One support has to carry a laser's beam expander, a hard anodised barrel 19.95 mm across, let it be slid and turned into place, and then grip it without marking it. The bench's flat top, 52 mm wide and 6 mm thick, with two M4 threads 43 mm apart across the beam, lies 14.1 mm under the barrel's axis, and between them goes a levelling shim, nominally 0.5 mm thick and 16 mm long, which must slide out along the beam on two open 4.5 mm slots, 43 mm apart, while the support stays on; a focusing cell comes within 18 mm ahead of the support's middle, and a supply module stands 33 mm to one side of the axis. The expander weighs about 0.10 kg, so 15 g in shipping pulls 15 N, some 26 mm ahead of the support's middle; the air is clean, at 0 to 40 °C, and 1,000 supports are needed a year.

Gripping without marks rules out a set screw on the barrel, so the support is a slit clamp, milled from 6061-T6 aluminium. Its 20 mm bore sits 13.6 mm above the sole, which leaves 0.5 mm for the shim.

A 1.2 mm slit runs from the bore to the top. Taking up 0.05 mm of play closes it by only π × 0.05 = 0.16 mm. One M4 screw, 15 mm above the axis, draws it shut; its clearance hole passes 2.75 mm above the bore. The walls beside the bore are 4 mm thick.

The foot is 52 mm wide and 6 mm thick, with M4 holes 43 mm apart outside the upright. A key reaches both screws from above, and slackening them frees the shim. Tipping at 15 g adds 15 N × (26 + 8) mm / 8 mm = 64 N across the pair. The 3.5 mm radii at the upright's root end 0.5 mm short of the screw heads.

The model, in build123d:

```python
"""Barrel support: y is up and z runs along the beam, from the barrel's axis at the support's middle.

BENCH_Z and BEAM are heights above the soles of the laser head; PINCH_Z is a height above the barrel's axis."""

from build123d import *

CLEAR_M4 = 4.5
BENCH_Z = 35
BEAM = 55.1
BENCH_T = 6
BENCH_NOSE = 26
BENCH_TOP = BENCH_Z + BENCH_T
BARREL_D = 20
SUPPORT_T = 16
SUPPORT_HALF = 14
SUPPORT_TOP = 21
SUPPORT_FOOT = 6
SUPPORT_X = 21.5
SLIT, PINCH_Z, PINCH_SEAT, PINCH_BORE, SHIM = 1.2, 15, 5.5, 8, 0.5


def corners(x0, x1, y0, y1, grow=0):
    return [(x0 - grow, y0 - grow), (x1 + grow, y0 - grow), (x1 + grow, y1 + grow), (x0 - grow, y1 + grow)]


def support_outline():
    floor = BENCH_TOP + SHIM - BEAM
    with BuildSketch() as outline:
        Polygon(*corners(-BENCH_NOSE, BENCH_NOSE, floor, floor + SUPPORT_FOOT), align=None)
        Polygon(*corners(-SUPPORT_HALF, SUPPORT_HALF, floor, SUPPORT_TOP), align=None)
        fillet(vertices().filter_by_position(Axis.X, -SUPPORT_HALF, SUPPORT_HALF), 3.5)
    return outline.face()


with BuildPart() as support:
    with BuildSketch():
        add(support_outline())
        Circle(BARREL_D / 2, mode=Mode.SUBTRACT)
        Rectangle(SLIT, SUPPORT_TOP, align=(Align.CENTER, Align.MIN), mode=Mode.SUBTRACT)
    extrude(amount=SUPPORT_T / 2, both=True)
    with Locations(Plane.XZ), GridLocations(2 * SUPPORT_X, 0, 2, 1):
        Hole(CLEAR_M4 / 2)
    with Locations(Plane.YZ.offset(SUPPORT_HALF)), Locations((PINCH_Z, 0)):
        CounterBoreHole(CLEAR_M4 / 2, PINCH_BORE / 2, SUPPORT_HALF - PINCH_SEAT, SUPPORT_HALF)
        Hole(4 / 2)

result = support.part
```
